- Background: a storage tower travels as two welded end frames, which are joined on site by bolted ties. Each end of a tie needs a seat on a post.
- Posts: square tube, 200 wide with a 5 mm wall; their insides can't be reached
- Ties: square tube, 80 wide, each with a 12 mm end plate
- Fastening given: two M12 x 25 bolts per end, 58 either side of the tie's middle
- Some ties have their bolts one above the other, others side by side. The latter sit with their middle 40 below the post's top
- Load: about 2 kN pressing on the tie's ends, as the loaded frames lean toward each other
- Quantity: 480 a year

A 5 mm wall is too thin for an M12 thread, and no nut can be held inside the post. A tapped pad, welded on, solves both.

The bolt's 25 mm pass through a 12 mm end plate and leave 13 for the pad. I make it 15 thick, so the thread is just over one diameter long and the bolt stops 2 short of the post's wall. The post itself needs no hole.

The outline is 150 x 80. The length leaves 17 beyond each bolt's centre. The width of 80 matches the tie and lets the pad end flush with the post's top when it lies crosswise. It is the same both ways round, so upright and crosswise ties share it.

Mild steel, laser-cut, is ample: 2 kN presses the pad with less than 1 MPa.

The model, in CadQuery:

```python
"""Tie pad."""

import cadquery as cq

PLATE = 15
TIE_PLATE = (150, 80)
TIE_BOLTS = [(-58, 0), (58, 0)]

size = TIE_PLATE
thickness = PLATE
radius = 6
hole = 12
spots = TIE_BOLTS

result = (
    cq.Workplane("XY")
    .rect(*size)
    .extrude(thickness)
    .edges("|Z")
    .fillet(radius)
    .faces(">Z")
    .workplane(origin=(0, 0, thickness))
    .pushPoints(spots)
    .hole(hole)
)
```
